Each end of every stator tooth needs a piece that keeps the coil off the iron and holds it in shape while it is wound. There are twelve teeth with two ends each, so 288,000 pieces a year.

Distances are from the motor's axis along the tooth. The tooth's end face is 10.5 mm wide and runs from 39.5 to 55.1 mm. Inside that the tooth widens into a shoe, 18 mm across at 39.5 mm and 16.2 mm at the bore. A 0.5 mm film lines each slot and stands 2.5 mm out of the core, so that it rises on both sides of the end face. A 2.5 mm hole, open to the end face, lies at 57.5 mm. The stator's bore has a radius of 37 mm, and nothing may stand inside it.

The coil is 20 turns of three 0.9 mm wires, pulled tight round the tooth and rising up to 12 mm from the core. After winding, a closing strip slides in lengthwise between 40 and 40.5 mm, so no wire may lie there. More than 2 mm from the core, stay within a radius of 58 mm; the shield's ribs begin 17 mm away. The winding reaches about 120 °C and the material must not feed a flame.

The wire presses on a hot, thin-walled piece, so I mould it in PBT with 30 per cent glass, grade V0.

A bridge 10.5 mm wide and 4.5 mm high covers the tooth's end. Its upper edges have a 2 mm radius, so the wire bends without a sharp corner. Underneath it is hollowed 3 mm deep, which leaves walls of about 1.5 mm like the rest and avoids sink marks.

Two cheeks hold the coil between them. The inner one is 16 mm wide and 9 mm high, the outer one 22 by 12 mm, as the coil grows toward the yoke. Two small fenders stand 1.2 mm out from the inner cheek at their foot. They hold the turns beyond 40.5 mm, so the closing strip finds its way in. Their one degree of draft takes their faces back by 0.15 mm, from 40.7 mm at the foot to 40.55 mm at the top. Fenders that stood only 1 mm out would end at 40.35 mm, and let turns lie up to 0.15 mm in the strip's way.

A tapered peg, 2.35 mm at its tip and 2 mm long, locates the piece until the coil ties it down. The peg is round, so it is the liners' ends on both sides of the bridge that keep the piece from turning. The cheeks have one degree of draft.

The model, in CadQuery:

```python
"""Tooth insulator. Its origin is the middle of the tooth's end face."""

import math
import cadquery as cq

SLOTS = 12
TOOTH_W = 10.5
SHOE_AT = 39.5
SLOT_FLOOR = 54.6
PEG_AT, PEG_D, PEG_L = 57.5, 2.5, 2
LINER_T = 0.5
WEDGE_T = 0.5
BRIDGE_H, CHEEK_T, PLASTIC_DRAFT = 4.5, 1.5, 1
INNER_CHEEK, OUTER_CHEEK = (16, 9), (22, 12)
FENDER_W, FENDER_PITCH = 1.2, 6
FENDER_SPARE = 0.2  # more than the 0.15 that the draft takes off a fender's face at its top
COIL_BEND = 2


def tan(degrees):
    return math.tan(math.radians(degrees))


def rounded_block(center, size, radius, height, draft=0):
    """A block on z = 0 with rounded upright corners, size (x, y) at its foot."""
    outline = cq.Sketch().rect(*size).vertices().fillet(radius)
    return cq.Workplane("XY", origin=(*center, 0)).placeSketch(outline).extrude(height, taper=draft)


def boss(d, z_tip, z_root, draft):
    """A drafted round, d across at its tip."""
    return (
        cq.Workplane("XZ")
        .polyline([(0, z_tip), (d / 2, z_tip), (d / 2 + abs(z_root - z_tip) * tan(draft), z_root), (0, z_root)])
        .close()
        .revolve(360, (0, 0, 0), (0, 1, 0))
    )


HALF_SLOT = 180 / SLOTS


def tooth_root(inset=0):
    """Where the tooth's flank meets the slot's floor, both inset."""
    y = TOOTH_W / 2 + inset
    return (SLOT_FLOOR - inset) / math.cos(math.radians(HALF_SLOT)) - y * tan(HALF_SLOT), y


YOKE_AT = tooth_root()[0]
TOOTH_MID = (SHOE_AT + YOKE_AT) / 2

length = YOKE_AT - SHOE_AT
peg = PEG_AT - TOOTH_MID
bridge = (
    cq.Workplane("YZ")
    .polyline([(-TOOTH_W / 2, 0), (TOOTH_W / 2, 0), (TOOTH_W / 2 - 0.07, BRIDGE_H), (0.07 - TOOTH_W / 2, BRIDGE_H)])
    .close()
    .extrude((length + CHEEK_T) / 2, both=True)
    .edges("|X and >Z")
    .fillet(COIL_BEND)
)

insulator = bridge
for side, (width, height) in ((-1, INNER_CHEEK), (1, OUTER_CHEEK)):
    cheek_at = (side * (length + CHEEK_T) / 2, 0)
    insulator = insulator.union(rounded_block(cheek_at, (CHEEK_T, width), 0.5, height, PLASTIC_DRAFT))

# Two fenders hold the turns off the shoe and clear of the wedge, which is the closing strip
fender = (2 * (LINER_T + WEDGE_T + FENDER_SPARE), FENDER_W)
for y in (-FENDER_PITCH / 2, FENDER_PITCH / 2):
    insulator = insulator.union(rounded_block((-length / 2, y), fender, 0.3, INNER_CHEEK[1] - 0.5, PLASTIC_DRAFT))

insulator = (
    insulator
    .union(rounded_block((peg - 0.75, 0), (5.5, 5), 0.8, CHEEK_T))
    .union(boss(PEG_D - 0.15, -PEG_L, 0, 1.5).translate((peg, 0, 0)))
    .cut(rounded_block((0, 0), (length - 0.4, TOOTH_W - 2 * CHEEK_T), 1, BRIDGE_H - CHEEK_T, 2))
)

result = insulator
```
